- Carries two end switches and two signal sockets on the side of an air cylinder.
- Z runs rearward from a ledge on the front support; X is across. Y = 0 is the plane of both supports, positive toward the cylinder.
- Supports: M3 threads at X -16.5, Z 3.3 and X -12.5, Z 97.5. A wall stands at X = -5.2 beside both. The rear support ends at Z 105.5. The front support ends at Z 7, and beyond its wall it stands out to Y -2.5.
- Switches: on the outer side, their holes centred at X -8.3, Z 18.5 and 64.5. Each has two M2 holes at 9.5 pitch along Z, and needs 3 mm of adjustment either way. Their bodies are 19.8 long and reach from X -11.2 to -1.7.
- Sockets: snap-in, 8.6 x 5.4 mm, for a 1.5 mm panel facing rearward at Z 121. Centres: X -13 and 2.8, Y 3.1.
- It takes the push of a hand plugging in.
- Quantity: 300 yearly.

The sockets call for a 1.5 mm panel, so the whole rail is 1.5 mm stainless sheet: one laser cut and one bend. A milled bracket would cost more and do no more.

The strip is 15 mm wide and 0.3 mm clear of the wall. One slot, 2.3 mm wide and 64 between its end centres, serves both switches. The outermost screws can move about 4 mm outward, so each trip point is set by sliding the switch. The front switch also needs room at the front support: its body lies against the strip at Y -1.5, and with the support standing out to Y -2.5 beyond the wall, it strikes after 1.6 mm forward, 1.4 mm short of the 3 mm needed. The support's designer is therefore asked to mill that face back by 1.2 mm, to Y -1.3. The body then passes 0.2 mm clear of it and gets its 3 mm; the rail's slot is already long enough.

Behind the rear support the strip widens to 30 mm and bends up into the tab. This wide foot runs under both sockets, so a plug's push doesn't twist the tab. The sockets' undersides are only 0.4 mm above the support plane, inside the bend's 1.5 mm radius. Their windows therefore run out through the bend. Tumbling takes off the laser's burrs before wires go near them.

The model, in FreeCAD:

```python
"""Switch rail. A strip with a slot for the switches; its rear end is bent up into a tab for the two sockets.

Z = 0 is the strip's front end, 0.2 behind the ledge. Y = 0 is the cylinder's axis; the plane of the supports is at Y = -13.
RAIL_AT, JOINT_STEP_AT, SWITCH_ATS and the second numbers of RAIL_SCREWS count along Z from a zero 123.5 ahead of the ledge.
"""

import math

import FreeCAD as App
import Part
from FreeCAD import Vector

CLEAR = {2.5: 2.9, 3: 3.4, 4: 4.5, 5: 5.5}  # ISO 273 medium
HUB_D = 47
JOINT_STEP_AT = 123.5
RAIL_T, RAIL_BEND_R, RAIL_SEAT_Y, RAIL_X0, RAIL_X1 = 1.5, 1.5, -13, -20.5, -5.5
RAIL_AT, RAIL_L = JOINT_STEP_AT + 0.2, 120.8
RAIL_FACE_Y = RAIL_SEAT_Y - RAIL_T
RAIL_SCREWS = ((-16.5, 126.8), (-12.5, 221))
TAB_TOP_Y, TAB_X1, RAIL_CORNER_R = -5.2, 9.5, 1.5
TAB_FOOT_L = 4.5  # the flat foot ahead of the bend runs under both sockets and takes the push of a plug
SOCKET_XS = (-13, 2.8)
SOCKET_W = 8.6
SOCKET_H = 5.4
SOCKET_Y = -9.9
SOCKET_PLAY = 0.15
SWITCH_ATS = (142, 188)
SWITCH_X = -8.3
SWITCH_SLOT_W, SWITCH_SLOT_L = 2.3, 64


def outline(corners):
    """A flat face through corners (x, y) or (x, y, radius); a corner with a radius is square."""
    points = [Vector(c[0], c[1], 0) for c in corners]
    bends = []
    for i, (x, y, *radius) in enumerate(corners):
        p = points[i]
        r = radius[0] if radius else 0
        back = (points[i - 1] - p).normalize()
        ahead = (points[(i + 1) % len(points)] - p).normalize()
        middle = p + (back + ahead) * (r * (1 - math.sqrt(0.5)))
        bends.append((p + back * r, middle, p + ahead * r))
    edges = []
    for i, (start, middle, end) in enumerate(bends):
        edges.append(Part.LineSegment(bends[i - 1][2], start).toShape())
        if len(corners[i]) > 2:
            edges.append(Part.Arc(start, middle, end).toShape())
    return Part.Face(Part.Wire(edges))


RAIL_BEND_Z = RAIL_L - RAIL_T - RAIL_BEND_R
SWITCH_SLOT_Z = sum(SWITCH_ATS) / 2 - RAIL_AT
RAIL_FOOT_Z = RAIL_BEND_Z - TAB_FOOT_L
RAIL_CORNERS = [(0, RAIL_X0, RAIL_CORNER_R), (0, RAIL_X1, RAIL_CORNER_R), (RAIL_FOOT_Z, RAIL_X1, RAIL_CORNER_R), (RAIL_FOOT_Z, TAB_X1, RAIL_CORNER_R)]  # z, x
WINDOW_W, WINDOW_H = SOCKET_W + 2 * SOCKET_PLAY, SOCKET_H + 2 * SOCKET_PLAY

X, Y, Z = Vector(1, 0, 0), Vector(0, 1, 0), Vector(0, 0, 1)

# side profile, y, z
profile = outline([(RAIL_FACE_Y, 0), (RAIL_SEAT_Y, 0), (RAIL_SEAT_Y, RAIL_L - RAIL_T, RAIL_BEND_R), (TAB_TOP_Y, RAIL_L - RAIL_T), (TAB_TOP_Y, RAIL_L), (RAIL_FACE_Y, RAIL_L, RAIL_BEND_R + RAIL_T)])
profile.Placement = App.Placement(Vector(RAIL_X0, 0, 0), App.Rotation(Y, Z, X, "XYZ"))
rail = profile.extrude(X * (TAB_X1 - RAIL_X0))

# plan, z, x
plan = outline([*RAIL_CORNERS, (RAIL_L, TAB_X1), (RAIL_L, RAIL_X0)])
plan.Placement = App.Placement(Vector(0, -HUB_D, 0), App.Rotation(Z, X, Y, "XYZ"))
rail = rail.common(plan.extrude(Y * HUB_D))

# socket windows
cuts = [
    Part.makeBox(WINDOW_W, HUB_D, HUB_D, Vector(x - WINDOW_W / 2, SOCKET_Y + WINDOW_H / 2 - HUB_D, RAIL_BEND_Z))
    for x in SOCKET_XS
]

# screw holes
for x, at in RAIL_SCREWS:
    cuts.append(Part.makeCylinder(CLEAR[3] / 2, RAIL_T, Vector(x, RAIL_FACE_Y, at - RAIL_AT), Y))

# switch slot
slot_r = SWITCH_SLOT_W / 2
slot_z0, slot_z1 = SWITCH_SLOT_Z - SWITCH_SLOT_L / 2, SWITCH_SLOT_Z + SWITCH_SLOT_L / 2
a = Vector(SWITCH_X - slot_r, RAIL_FACE_Y, slot_z0)
b = Vector(SWITCH_X + slot_r, RAIL_FACE_Y, slot_z0)
c = Vector(SWITCH_X + slot_r, RAIL_FACE_Y, slot_z1)
d = Vector(SWITCH_X - slot_r, RAIL_FACE_Y, slot_z1)
slot = Part.Wire([
    Part.Arc(a, Vector(SWITCH_X, RAIL_FACE_Y, slot_z0 - slot_r), b).toShape(),
    Part.LineSegment(b, c).toShape(),
    Part.Arc(c, Vector(SWITCH_X, RAIL_FACE_Y, slot_z1 + slot_r), d).toShape(),
    Part.LineSegment(d, a).toShape(),
])
cuts.append(Part.Face(slot).extrude(Y * RAIL_T))

result = rail.cut(cuts).removeSplitter()
Part.show(result)
```
